The electronics bay of a survey boat needs a cover that seals against spray and carries 3.8 kN of spread load in the worst sea. With the middle of the 1,010 × 794 mm opening as datum, x to starboard and y forward, fixed deck plates begin at y ±422 and are 1,110 mm wide; M4 hinge screws, with no nuts, enter at y −405 and x ±285, ±385 and ±485, 10 mm press-in screw ferrules sit at (±260, 407) and (±530, 0), a sonar box has M6 screws on a 160 mm square about (−10, −140), and handles have M6 screws at x ±485, y 275 and 345. Welded cross ribs 50 mm wide lie under y −140, 140 and 360; 12 covers are needed a year.

The cover is a flat plate, 1,110 × 836 mm. That matches the deck's width, leaves a 4 mm gap to the fixed plates, and overlaps the opening by 21 mm at the ends and 50 mm at the sides for a seal.

I choose 4 mm 5052-H32. It welds to the ribs and gives the tapped M4 hinge holes between five and six turns of thread. The longest strip held at both ends, from the hinge screws to the first rib, is 240 mm. Under the spread load it sees about 11 MPa. Between x −285 and 285 no screw holds the aft edge. Counting nothing on the soft seal, the plate there overhangs the rib by 253 mm and sees up to 0.0041 × 253² / 2 ÷ (4² / 6), about 49 MPa. Beside the rib's weld 5052 yields at about 65 MPa, so it holds, but with far less in hand.

All holes are laser cut: 10 mm for the ferrules, 6.6 mm for the box and handle screws. The hinge holes are then tapped, as are four spare M4 holes. People lift this plate by hand, so its edges are chamfered on the router.

The part in FreeCAD (millimetres):

```python
"""Lid."""

import FreeCAD as App
import Part
from FreeCAD import Vector

CLEAR = {3: 3.4, 4: 4.5, 5: 5.5, 6: 6.6, 8: 9, 10: 11, 12: 13.5, 16: 17}
PLATE_HALF, LID_HALF, LID_GAP = 555, 418, 4
LID_T = 4
LID_SPARES = [(s * x, -68) for s in (-1, 1) for x in (500, 528)]  # spare M4 fixings, blanked by screws
HINGE_X = 385
HINGE_PITCH = 100
HINGE_Y = -LID_HALF - LID_GAP / 2
HINGE_SCREW = 15
LATCHES = ((-260, 407), (260, 407), (-530, 0), (530, 0))
FERRULE_D = 10
HANDLE_X, HANDLE_Y, HANDLE_PITCH = 485, 310, 70
SONAR_BOX_AT = (-10, -140)
SONAR_BOX_PITCH = 160


def drill(shape, d, spots, start, depth):
    """Holes straight down from the height start."""
    return shape.cut([Part.makeCylinder(d / 2, depth, Vector(x, y, start - depth)) for x, y in spots])


def slab(w, l, radius, z0, z1):
    box = Part.makeBox(w, l, z1 - z0, Vector(-w / 2, -l / 2, z0))
    corners = [e for e in box.Edges if abs(e.CenterOfMass.z - (z0 + z1) / 2) < 1e-6]
    return box.makeFillet(radius, corners)


def pair(pitch, at=(0, 0), upright=False):
    return [(at[0], at[1] + s * pitch / 2) if upright else (at[0] + s * pitch / 2, at[1]) for s in (-1, 1)]


def square(pitch, at=(0, 0)):
    return [(at[0] + x * pitch / 2, at[1] + y * pitch / 2) for x in (-1, 1) for y in (-1, 1)]


def hinge_screws(side):
    return [(s * HINGE_X + k * HINGE_PITCH, HINGE_Y + side * HINGE_SCREW) for s in (-1, 1) for k in (-1, 0, 1)]


def handle_screws():
    return [spot for s in (-1, 1) for spot in pair(HANDLE_PITCH, (s * HANDLE_X, HANDLE_Y), True)]


def make_lid():
    lid = slab(2 * PLATE_HALF, 2 * LID_HALF, 3, 0, LID_T)
    lid = drill(lid, 4, hinge_screws(1) + LID_SPARES, LID_T, LID_T)  # M4
    lid = drill(lid, FERRULE_D, LATCHES, LID_T, LID_T)
    lid = drill(lid, CLEAR[6], [*square(SONAR_BOX_PITCH, SONAR_BOX_AT), *handle_screws()], LID_T, LID_T)
    return lid


result = make_lid()
Part.show(result)
```
